A stepper motor's leads end in a round receptacle on its side, and this cover carries the receptacle and encloses the lead loop. Measure from the rear shield's back face and the shaft axis; the receptacle points up.
- Shield: a centring ring 80.6 across and 2 high, with a 17.6 wide lug at the top, radius 37.8 to 42.8
- Four M4 x 10 screws, heads 7 across, 1.2 mm washers, on a 55 circle, 30° above and below level; threads 9 deep
- Receptacle: flange 29 square and 2.5 thick, four M3 x 8 screws 23 apart with 1 mm washers, tail 17.2 across; tail and solder cups reach 10 mm in; 22 mm stands outside
- O-ring 18 x 1.5 under the flange
- Lead loop 30 wide on the centre line
- Room: 55 long; receptacle top within 80 of the axis
- Oil mist and splashes
- 6,000 a year

The receptacle's flange sets the length: 29 mm, centred 15 mm from the shield, clears it by 0.5 mm in a cover 30 mm long. I die cast the cover in A380 with 2.5 mm walls and machine only the pad.

The pad lies 49 mm from the axis, so the receptacle ends at 71. Its M3 holes, drilled 7 mm deep, then stop about 3 mm above the main hollow. A channel 18 mm wide under the pad makes room for tail and cups, stays between the threads, and slips over the shield's lug. The O-ring lies in a recess 1.15 mm deep, which squeezes its 1.5 mm cord by 23%.

Short M4 screws cannot reach through 30 mm, so four wells bring their heads down to a 3 mm floor. That leaves 5.8 mm of thread in the shield, and the lead loop passes between the wells.

The O-ring seals only the receptacle: with its as-cast faces dry, the cover would let oil creep in under its rim and through the four screw holes. So it goes on with a 1.5 mm bead of oil-resistant silicone sealant all round its open end face and round the screw hole under each well, where the faces are at least 3 mm wide. The screws are tightened while the bead is wet, so that the cover still seats on the shield. The sealant is a neutral-cure grade, as the acid from an acetic one would corrode the copper and contacts inside.

The model, in OpenSCAD:

```openscad
// Rear cover. Z runs along the shaft axis, from 0 at the shield's back face towards the closed end; Y is up, towards the receptacle.

$fn = 96;
FINE = 240;  // facets of the large diameters
eps = 0.01;

CORE_Z = 21;
SHEET = 0.5;
STATOR_SHEETS = 300;
CORE_L = STATOR_SHEETS * SHEET;
CORE_END = CORE_Z + CORE_L;
REAR_L = 19;
COVER_Z = CORE_END + REAR_L;
BODY_L = 220;
COVER_L = BODY_L - COVER_Z;
STOCK = 0.5;  // machining stock
DRAFT_IN = 2.5;
DRAFT_SHORT = 3.5;
CAST_R = 1;
LEAD_IN = 0.5;
EDGE_BREAK = 0.3;
COVER_CIRCLE = 55;
COVER_ANGLES = [30, 150, 210, 330];
COVER_D = 86;
COVER_RIM = [89, 5];  // diameter, length
COVER_BORE = 81;
COVER_WALL = 2.5;
COVER_EDGE_R = 3;
COVER_DRAFT = [1, 2];  // outside, inside
WELL_D = 8;  // sunk seats of the cover screws
WELL_WALL = 2;
WELL_FLOOR = 3;
COVER_HOLE = 4.5;
PAD_W = 31;
PAD_TOP = 49;
PAD_CHANNEL = [18, 46, 2.5];  // width, height and corner of the hollow under the pad
PAD_HOLE = 17.5;
PAD_THREAD = 3;
PAD_THREAD_L = 5.6;
PAD_DRILL_D = 2.5;
PAD_DRILL_L = 7;
PLUG_SCREWS = 23;
O_RING_SEAT = [21.3, 1.15];  // diameter, depth: 23 % squeeze with the flange down on the pad

ceiling = COVER_L - COVER_WALL;

function slope(degrees) = tan(degrees);

// Points (inset, z) up a drafted wall of height h and round its far edge.
function wall(h, draft, end_radius, steps = 16) = concat(
    [[0, 0]],
    [for (i = [0 : steps])
        let (a = draft + (90 - draft) * i / steps)
        [(h - end_radius) * slope(draft) + end_radius / cos(draft) - end_radius * cos(a),
         h - end_radius + end_radius * sin(a)]]);

inside_wall = wall(ceiling, COVER_DRAFT[1], CAST_R);

// A disc drawn up from z = 0, narrowing by the draft, with its far edge rounded.
module drafted(d, h, draft, end_radius) {
    rotate_extrude($fn = FINE)
        polygon(concat(
            [[0, 0]],
            [for (p = wall(h, draft, end_radius)) [d / 2 - p[0], p[1]]],
            [[0, h]]));
}

// A round part of the hollow, narrowing towards the ceiling.
module round_hollow(r) {
    rotate_extrude()
        polygon(concat(
            [[0, -eps], [r, -eps]],
            [for (p = inside_wall) [r - p[0], p[1]]],
            [[0, ceiling]]));
}

// A round pillar standing in the hollow, widening into the ceiling.
module pillar(r) {
    top_r = r + inside_wall[len(inside_wall) - 1][0];
    rotate_extrude()
        polygon(concat(
            [[0, -1], [r, -1]],
            [for (p = inside_wall) [r + p[0], p[1]]],
            [[top_r, ceiling + 1], [0, ceiling + 1]]));
}

module at_cover_screws() {
    for (a = COVER_ANGLES)
        rotate([0, 0, a]) translate([COVER_CIRCLE / 2, 0, 0]) children();
}

module pad_block() {
    pad_top = PAD_TOP + STOCK + COVER_L * slope(COVER_DRAFT[0]) / 2;
    pad_h = pad_top - COVER_D / 3;
    narrowing = 2 * COVER_L * slope(COVER_DRAFT[0]);
    translate([0, COVER_D / 3 + pad_h / 2, 0])
        linear_extrude(height = COVER_L, scale = [1 - narrowing / PAD_W, 1 - narrowing / pad_h])
            square([PAD_W, pad_h], center = true);
}

module channel() {
    r = PAD_CHANNEL[2];
    hull()
        for (x = [-1, 1], y = [r, PAD_CHANNEL[1] - r])
            translate([x * (PAD_CHANNEL[0] / 2 - r), y, 0]) round_hollow(r);
}

// The rounded corners between the bore and the channel.
module channel_corners() {
    r = PAD_CHANNEL[2];
    x = PAD_CHANNEL[0] / 2 + r;
    y = sqrt(pow(COVER_BORE / 2 + r, 2) - x * x);
    difference() {
        translate([0, 0, -eps])
            linear_extrude(height = ceiling + eps)
                polygon([[0, 0], [x, y], [-x, y]]);
        for (side = [-1, 1])
            translate([side * x, y, 0]) pillar(r);
    }
}

module hollow() {
    difference() {
        union() {
            round_hollow(COVER_BORE / 2, $fn = FINE);
            channel();
            channel_corners();
        }
        at_cover_screws() pillar(WELL_D / 2 + WELL_WALL);
    }
}

module cover_casting() {
    mouth = COVER_BORE / 2;  // lead-in over the spigot
    well_l = COVER_L - WELL_FLOOR + eps;
    difference() {
        union() {
            drafted(COVER_D, COVER_L, COVER_DRAFT[0], COVER_EDGE_R);
            drafted(COVER_RIM[0], COVER_RIM[1], DRAFT_IN, CAST_R);
            pad_block();
        }
        // the inside, with a channel under the pad and four wells that bring the screw heads down to the shield
        hollow();
        rotate_extrude($fn = FINE)
            polygon([[mouth - 1, -1], [mouth + LEAD_IN + 1, -1], [mouth - 1, LEAD_IN + 1]]);
        at_cover_screws() {
            translate([0, 0, WELL_FLOOR])
                cylinder(h = well_l, r1 = WELL_D / 2, r2 = WELL_D / 2 + well_l * slope(COVER_DRAFT[1]));
            translate([0, 0, -eps])
                cylinder(h = WELL_FLOOR + 2 * eps,
                         r1 = COVER_HOLE / 2 - eps * slope(2 * DRAFT_SHORT),
                         r2 = COVER_HOLE / 2 + (WELL_FLOOR + eps) * slope(2 * DRAFT_SHORT));
        }
    }
}

// A hole of the given depth, down from z = 0.
module hole(d, depth) {
    translate([0, 0, -depth]) cylinder(h = depth + eps, d = d);
}

module pad_machining() {
    translate([-PAD_W, -COVER_L, 0]) cube([2 * PAD_W, 2 * COVER_L, 4 * STOCK]);
    hole(PAD_HOLE, PAD_TOP - COVER_D / 2.5);
    hole(O_RING_SEAT[0], O_RING_SEAT[1]);
    translate([0, 0, -O_RING_SEAT[1] - 2 * EDGE_BREAK])
        cylinder(h = 2 * EDGE_BREAK + eps, r1 = PAD_HOLE / 2 - EDGE_BREAK, r2 = PAD_HOLE / 2 + EDGE_BREAK + eps);
    for (x = [-1, 1], y = [-1, 1])
        translate([x * PLUG_SCREWS / 2, y * PLUG_SCREWS / 2, 0]) {
            hole(PAD_THREAD, PAD_THREAD_L);
            hole(PAD_DRILL_D, PAD_DRILL_L);
        }
}

// fitted with a bead of neutral-cure silicone sealant round the open end face and round the screw hole under each well
difference() {
    cover_casting();
    translate([0, PAD_TOP, COVER_L / 2]) rotate([-90, 0, 0]) pad_machining();
}
```
